- Links shoulder and elbow of a 20 kg robot arm; 150 a year.
- Datum: shoulder axis = y axis; x toward the elbow, whose axis is parallel at x = 900 mm.
- Shoulder joint unit: enters from a mouth at y = 152 mm, toward -y. Ø190 for 58 mm, then Ø167.8; 202 mm long. Held by 16 M6 on a 178 mm circle, reaching 13 mm past the step.
- Elbow unit: mouth at y = 175 mm. Ø148 for 50 mm, then Ø125.8; 168 mm long. 12 M5 on a 136 mm circle, reaching 9 mm past the step.
- Each step's 4 mm pin, 4 mm proud, sits between screws, at z = -89 and +68 mm.
- Two seals keep each unit's grease in: a lip seal pressed into the mouth, and an O-ring on the unit, 2 to 5 mm past the step, which needs a bore of Ø168 at the shoulder and Ø126 at the elbow.
- Plugs behind both units need hand access. Cables run between them inside.
- Neighbouring links turn 1 mm beyond each mouth, and swing past the rest of the arm at y = 180 mm and beyond.
- Load: 1,150 Nm bending at the shoulder, 250 Nm twist.
- IP54.

The arm is a tube with a bend at each end, hollow for cables and thick only round two bores. Sand casting in A356 round one core gives that in one piece, and 150 a year needs no metal mould.

The tube tapers from 176 to 154 mm across, with a 6 mm wall. At the shoulder end 1,150 Nm gives about 1,150,000 / (π x 85² x 6) = 8 MPa in the closed tube. The cut-open bends carry more and need a load test.

Both bores, their steps and screw threads are machined. The wide bores have 0.05 mm of radial play. The narrow ones have 0.1 mm, and a 1 mm lead-in for the O-rings that seal in them. A small hole in each step takes the pin that sets the unit's angle.

Opposite each mouth the skin is cut off along a plane leaning 24°. These openings give access to the plugs. Their flat rims take a gasket and a cover, with eight M4 screws at the shoulder and ten at the elbow. The screw bosses are thicker than the wall that feeds them, so the first castings should be sectioned there.

CAD program (FreeCAD, mm):

```python
"""Upper arm."""

import math

import FreeCAD as App
import Part
from FreeCAD import Vector

UPPER_ARM = 900
SHOULDER_SIDE, ELBOW_SIDE = 280, 250  # along y, from the robot's upright base axis to the middle of the arm's two bends
J2_SEAM = 128
J3_SEAM = 105
SHOULDER_R = 100
ELBOW_R = 80
TUBE_R = (88, 77)  # the upper arm between its bends
CAST_STOCK = 2.5
GASKET_GAP = 0.8
COVER_FLOOR = 3
PITCH = {4: 0.7, 5: 0.8, 6: 1}
TAP_DRILL = {4: 3.3, 5: 4.2, 6: 5}
SEAT_PLAY = 0.05
FLIP = App.Placement(Vector(), App.Rotation(Vector(1, 0, 0), 180))
UP, DOWN = Vector(0, 0, 1), Vector(0, 0, -1)


def chamfered(points):
    """An outline whose corners (a, b, chamfer) are broken."""
    out = []
    for before, point, after in zip(points[-1:] + points[:-1], points, points[1:] + points[:1]):
        if len(point) == 2:
            out.append(point)
            continue
        for other in (before, after):
            share = point[2] / math.dist(point[:2], other[:2])
            out.append((point[0] + (other[0] - point[0]) * share, point[1] + (other[1] - point[1]) * share))
    return out


def half_section(points):
    """The sketch (radius, z) of a round piece."""
    corners = [Vector(r, 0, z) for r, z in chamfered(points)]
    return Part.Face(Part.makePolygon(corners + corners[:1]))


def round_body(points):
    return half_section(points).revolve(Vector(0, 0, 0), Vector(0, 0, 1), 360)


def pos(x, y, z=0):
    return App.Placement(Vector(x, y, z), App.Rotation())


def circle_of(radius, count, z=0, start=0.5):
    """Places on a bolt circle; start is in pitches."""
    return [App.Placement(Vector(), App.Rotation(UP, 360 * (k + start) / count)) * pos(radius, 0, z) for k in range(count)]


def facing(point, way, across=UP):
    """A place whose z points along way."""
    return App.Placement(point, App.Rotation(across, way.cross(across), way, "ZXY"))


def drilled(diameter, depth):
    """A blind hole with the drill's point."""
    return round_body([(0, 0), (diameter / 2, 0), (diameter / 2, -depth), (0, -depth - 0.3 * diameter)])


def blind_thread(d, engaged):
    """A tapped hole for a screw that goes in so far: the thread runs on past its tip, and the drill past the thread."""
    thread = math.ceil(engaged + 1.5 * PITCH[d])
    depth = thread + math.ceil(2 * PITCH[d])
    return round_body([(0, 0), (d / 2, 0), (d / 2, -thread), (TAP_DRILL[d] / 2, -thread), (TAP_DRILL[d] / 2, -depth), (0, -depth)])


def holes(part, cutter, places):
    """Cuts a pattern of holes into a part."""
    return part.cut([cutter.transformed(place.toMatrix()) for place in places])


class Gear:
    def __init__(self, count, seat, neck, seat_ring, seal_w, race_w, sensor, case):
        self.count = count  # screws in each outer ring
        self.seat = seat  # the housing's bore
        self.neck = neck  # the housing's machined bore behind it
        self.seat_ring = seat_ring  # circle, thread, length of the housing screws
        race_front = seal_w + seat_ring[1] + 2
        race_back = race_front + race_w
        case_front = race_back + sensor  # sensor: the torque ring's front flange
        self.shoulder = case_front + case  # case: the motor housing's flange
        self.seat_engaged = seat_ring[2] - self.shoulder + race_front
        self.neck_end = self.shoulder + self.seat_engaged + 6


CLOCK_PIN = (4, 10)
CLOCK_PROUD = 4
NECK_LEAD_IN = 1
G45 = Gear(16, seat=95, neck=84, seat_ring=(89, 6, 55), seal_w=8, race_w=24, sensor=8, case=10)
G32 = Gear(12, seat=74, neck=63, seat_ring=(68, 5, 45), seal_w=7, race_w=18, sensor=8, case=10)


def seat_screws(g, z):
    return [place * FLIP for place in circle_of(g.seat_ring[0], g.count, z)]


def clock_pin(g, z):
    return pos(-g.seat_ring[0], 0, z)


def flowing(rows):
    """The two halves of a surface led by elliptic sections (inner point, outer point, half width): it meets the first and the last, and only bends toward those between."""
    degree = len(rows) - 1
    faces = []
    for side in (1, -1):
        poles = [[Vector(*i, 0), Vector(*i, 2 * h * side), Vector(*o, 2 * h * side), Vector(*o, 0)] for i, o, h in rows]
        weights = [[1.0, 1 / 3, 1 / 3, 1.0] for _ in rows]
        surface = Part.BSplineSurface()
        surface.buildFromPolesMultsKnots(poles, [degree + 1, degree + 1], [4, 4], [0.0, 1.0], [0.0, 1.0], False, False, degree, 3, weights)
        faces.append(surface.toShape())
    return faces


def leg(radius, start, end):
    return [Part.makeLine(Vector(x, start, 0), Vector(x, end, 0)).revolve(Vector(0, 0, 0), Vector(0, 1, 0), 180) for x in (radius, -radius)]


def end_face(y, radius):
    right, left = Vector(radius, y, 0), Vector(-radius, y, 0)
    return Part.Face(Part.Wire([Part.Arc(right, Vector(0, y, radius), left).toShape(),
                                Part.Arc(left, Vector(0, y, -radius), right).toShape()]))


def corner(long_r, short_r, short_l, crotch, full, taper, wall, drift=0):
    """The short leg and the bend: crotch is the radius inside it, full how far its dome stands out."""
    a, b, x, y, f = long_r - wall, short_r - wall, short_r + crotch, long_r + crotch, crotch + wall
    radius = lambda at: a + taper * (at - x)
    inner = [(b, y - f * k) for k in (0, 0.25, 0.5, 0.75)] + [(x - f * k, radius(x - f * k) - drift * f * k) for k in (0.75, 0.5, 0.25, 0)]
    outer = [(-b, at) for at in (y, 0.55 * y, 0, -full * a)] + [(at, drift * (at - x) - radius(at)) for at in (-full * b, 0, 0.55 * x, x)]
    half = [b] * 4 + [radius(x - k * x) for k in (0.75, 0.5, 0.25, 0)]
    return flowing(list(zip(inner, outer, half))) + leg(b, y, short_l) + [end_face(short_l, b)]


def closed(faces):
    skin = Part.makeCompound(faces)
    skin.sewShape()
    solid = Part.Solid(skin.Shells[0])
    if solid.Volume < 0:
        solid.reverse()
    return solid


def upper_arm_skin(wall=0):
    low, high, side = 20, 16, SHOULDER_SIDE - ELBOW_SIDE
    start, end = SHOULDER_R + low, UPPER_ARM - ELBOW_R - high
    taper, drift = (TUBE_R[1] - TUBE_R[0]) / (end - start), side / (end - start)
    tube = flowing([((x, y + r - wall), (x, y - r + wall), r - wall) for x, y, r in ((start, 0, TUBE_R[0]), (end, side, TUBE_R[1]))])
    turned = App.Placement(Vector(UPPER_ARM, side, 0), App.Rotation(Vector(0, 1, 0), 180)).toMatrix()
    top = [face.transformed(turned) for face in corner(TUBE_R[1], ELBOW_R, ELBOW_SIDE - J3_SEAM, high, 0.7, -taper, wall, -drift)]
    return closed(corner(TUBE_R[0], SHOULDER_R, SHOULDER_SIDE - J2_SEAM, low, 0.85, taper, wall, drift) + tube + top)


class Cover:
    """A cover is what lies beyond a slanted plane, which leaves the skin at tip (x, y) and leans by angle toward the far side (way)."""
    screw = 4
    inset = 2
    reach = 400

    def __init__(self, tip, angle, way=-1, count=8):
        s, c = math.sin(math.radians(angle)), math.cos(math.radians(angle))
        self.place = facing(Vector(*tip, 0), Vector(way * s, -c, 0), Vector(way * c, s, 0))
        self.count = count

    def beyond(self):
        return Part.makeBox(self.reach + 30, 300, 200, Vector(-30, -150, 0)).transformed(self.place.toMatrix())


WALL = 6
# (place, gear, skin radius): bores that take a cartridge
SEATS = ((facing(Vector(0, SHOULDER_SIDE - J2_SEAM, 0), Vector(0, -1, 0)), G45, SHOULDER_R),
         (facing(Vector(UPPER_ARM, SHOULDER_SIDE - J3_SEAM, 0), Vector(0, -1, 0), DOWN), G32, ELBOW_R))
COVERS = (Cover((135, -87), 24),  # Lower arm
          Cover((UPPER_ARM - 135, -49), 24, way=1, count=10))  # Top arm
BOSS_L, COVER_SCREW_L = 14, 12


def seat_liner(g, r):
    """The thick ring that carries a cartridge's bore, shoulder and neck, as it is cast."""
    seat, neck, shoulder = (size - CAST_STOCK for size in (g.seat, g.neck, g.shoulder))
    return round_body([(seat, -1), (seat, shoulder), (neck, shoulder), (neck, g.neck_end - CAST_STOCK), (g.neck + 3, g.neck_end + 3), (r - 2.5, g.neck_end + 7), (r - 2.5, -1)])


def cover_screws(hollow, cover):
    """Evenly spaced round the opening, just inside the wall."""
    outline = [Vector(-30, 0.01, 0), Vector(cover.reach, 0.01, 0), Vector(cover.reach, 150, 0), Vector(-30, 150, 0)]
    sheet = Part.Face(Part.makePolygon(outline + outline[:1])).transformed(cover.place.toMatrix())
    half = max(hollow.common(sheet).Faces, key=lambda f: f.Area).transformed(cover.place.inverse().toMatrix())
    edges = [e for e in half.Edges if e.CenterOfMass.y > 0.1]
    rim = Part.Wire(sorted(edges, key=lambda e: e.CenterOfMass.x))
    places = []
    for point in rim.discretize(Number=cover.count + 1)[1::2]:
        edge = min(edges, key=lambda e: e.distToShape(Part.Vertex(point))[0])
        along = edge.tangentAt(edge.Curve.parameter(point))
        inward = Vector(-along.y, along.x, 0) * ((1 if along.x > 0 else -1) * -cover.inset)
        spot = point + inward
        places += [cover.place * pos(round(2 * spot.x) / 2, side * round(2 * spot.y) / 2) for side in (1, -1)]
    return places


def link_room(hollow, screws):
    """The hollow of a link, round its liners and the bosses of its covers."""
    room = hollow.cut([seat_liner(g, r).transformed(at.toMatrix()) for at, g, r in SEATS])
    for cover, places in zip(COVERS, screws):
        r = cover.screw + 2
        room = holes(room, round_body([(0, 3), (r, 3), (r, -BOSS_L, 2), (0, -BOSS_L)]), places)
    return max(room.Solids, key=lambda s: s.Volume)


def make_link():
    hollow = upper_arm_skin(WALL)
    screws = [cover_screws(hollow, cover) for cover in COVERS]
    casting = upper_arm_skin().removeSplitter().cut(link_room(hollow, screws))
    for at, g, _ in SEATS:
        r = g.seat + SEAT_PLAY
        casting = holes(casting, round_body([(0, 0), (r + 0.6, 0), (r, 0.6), (r, g.shoulder), (g.neck, g.shoulder, NECK_LEAD_IN), (g.neck, g.neck_end + 0.5), (0, g.neck_end + 0.5)]), [at])
        casting = holes(casting, drilled(CLOCK_PIN[0] + 0.2, CLOCK_PROUD + 1), [at * clock_pin(g, g.shoulder) * FLIP])
        casting = holes(casting, blind_thread(g.seat_ring[1], g.seat_engaged), [at * p for p in seat_screws(g, g.shoulder)])
    for cover, places in zip(COVERS, screws):
        casting = casting.cut(cover.beyond())
        casting = holes(casting, blind_thread(cover.screw, COVER_SCREW_L - COVER_FLOOR - GASKET_GAP), places)
    return casting


result = make_link()
Part.show(result)
```
